A 38 mm air cylinder needs its lid, which also stops the piston at the end of its stroke. Datum: the floor of the lid's recess in the housing.

The recess is 55.2 mm across and 2.5 mm deep, with four M3 threads at radius 23.3, at 45° and every 90° on. The cylinder's mouth is 39 mm, and an O-ring 39 x 1 lies in the housing round it. The piston must stop 2.3 mm below the datum; a boss 20 mm across on its top touches first. Air enters through a 2 mm hole in the wall, centred 3 mm below the datum.

Electrical cores lie loosely on top, so nothing may stand above the recess. The cylinder sees 8 bar, and the piston arrives with up to 575 N. Make 40 a year, for a dry factory.

At 8 bar the pressure reaches out to the O-ring's 41 mm outside and lifts the lid with 0.8 × 1,320 = 1,056 N, or 264 N on each M3 screw. The rim is 2.4 mm thick, 0.1 mm below the recess's edge, and the screws are countersunk so the cores lie on a smooth face. Taken evenly round the rim, that bends it with 8.6 N/mm × 3.9 mm × 6 / 2.4² = 35 MPa; it is higher near the screws, but 6061-T6 has plenty in hand.

Below, the lid has two steps. A spigot of 38.9 mm centres it and ends 1.5 mm down, 0.5 mm short of the air hole. A stop 30 mm across goes on to 2.3 mm, where it meets the piston's boss. Round that stop there is an open ring for air to enter while the piston is still against the lid.

The stop's height sets the stroke and is held to 0.05 mm. It is turned from bar, with only the screw holes left for the mill.

CAD program (build123d, mm):

```python
"""Cylinder cover."""

import math
from typing import NamedTuple
from build123d import *

EDGE = 0.3  # broken edges
LEAD = 0.5  # lead-in of seats and spigots
PITCH = {2: 0.4, 2.5: 0.45, 3: 0.5, 4: 0.7, 5: 0.8, 6: 1, 16: 1, 40: 1}
POINT = math.tan(math.radians(31)) / 2  # a 118 degree drill point, per diameter
REAM_RUNOUT = 1  # the drill goes so much deeper than the reamer


class Bore(NamedTuple):
    """A hole as a drawing calls it out."""

    d: float
    depth: float  # of the drill's full diameter
    thread: float = 0  # tapped so deep
    reamed: bool = False
    flat: bool = False  # flat floor
    sink: float = 0  # diameter of a 90 degree countersink
    seat: tuple = ()  # counterbore: diameter, depth

    @property
    def drill(self):
        if self.reamed:
            return round(self.d) - (0.2 if self.d < 13 else 0.25)
        return round(self.d - (PITCH[self.d] if self.thread else 0), 2)


def polar(r, angle):
    return r * math.cos(math.radians(angle)), r * math.sin(math.radians(angle))


def circle(r, *angles):
    return [polar(r, a) for a in angles]


HALF_H = 28
CYLINDER_D = 38
STROKE = 6.4
CYLINDER_FLOOR = 7.5
BUSHING_FLANGE_T = 2.5
STOP_H = 1.3
PISTON_Z = CYLINDER_FLOOR + BUSHING_FLANGE_T + STOP_H
PISTON_T = 5
PISTON_BOSS_H = 0.5
PISTON_TOP = PISTON_Z + PISTON_T + PISTON_BOSS_H
COVER_D, COVER_T, COVER_RECESS = 55, 2.4, 2.5
COVER_Z = HALF_H - COVER_RECESS
COVER_SPIGOT, COVER_STOP_D, COVER_STOP = 1.5, 30, COVER_Z - PISTON_TOP - STROKE
COVER_SEAL_D = CYLINDER_D + 2 * LEAD  # the cylinder is relieved to this size round the air hole, so the piston's seal passes the hole untouched
COVER_SCREWS = circle(23.3, 45, 135, 225, 315)
COVER_SCREW_HOLE = Bore(3.4, COVER_T + 0.5, sink=6.8)


def corners(points):
    """A turned outline (diameter, z) with its chamfers drawn in; a third number chamfers that square corner."""
    out = []
    for k, (d, z, *c) in enumerate(points):
        if not c:
            out.append((d, z))
            continue
        for near in (points[k - 1], points[(k + 1) % len(points)]):
            run = math.hypot((near[0] - d) / 2, near[1] - z)
            out.append((d + (near[0] - d) * c[0] / run, z + (near[1] - z) * c[0] / run))
    return out


def section(*points):
    """The half section of a turned piece, from its corners (diameter, z[, chamfer])."""
    with BuildSketch(Plane.XZ) as sketch:
        with BuildLine():
            Polyline(*[(d / 2, z) for d, z in corners(points)], close=True)
        make_face()
    return sketch.sketch


def holes(bore, places):
    """Cuts a bore at each place, against the place's z."""
    top = bore.seat[1] if bore.seat else 0
    wall = [(bore.seat[0], 0), (bore.seat[0], -top), (bore.d, -top)] if bore.seat else [(bore.sink, 0), (bore.d, (bore.d - bore.sink) / 2)] if bore.sink else [(bore.d, 0)]
    end = bore.depth + REAM_RUNOUT * bore.reamed
    if bore.drill != bore.d:
        wall += [(d, -(bore.thread or bore.depth)) for d in (bore.d, bore.drill)]
    wall += [(bore.drill, -end), (0, -end - (0 if bore.flat else POINT * bore.drill))]
    tool = Solid.revolve(section((0, 0), *wall).face(), 360, Axis.Z)
    with Locations(*places):
        add(tool, mode=Mode.SUBTRACT)


def upward(points, z):
    """Places on a face that looks up."""
    return [Pos(x, y, z) for x, y in points]


def cylinder_cover_outline():
    spigot = COVER_SEAL_D - 0.1
    return [(0, -COVER_STOP), (COVER_STOP_D, -COVER_STOP, EDGE), (COVER_STOP_D, -COVER_SPIGOT), (spigot, -COVER_SPIGOT, EDGE), (spigot, 0),
            (COVER_D, 0, LEAD), (COVER_D, COVER_T, EDGE), (0, COVER_T)]


with BuildPart() as cover:
    revolve(section(*cylinder_cover_outline()), Axis.Z)
    holes(COVER_SCREW_HOLE, upward(COVER_SCREWS, COVER_T))

result = cover.part
```
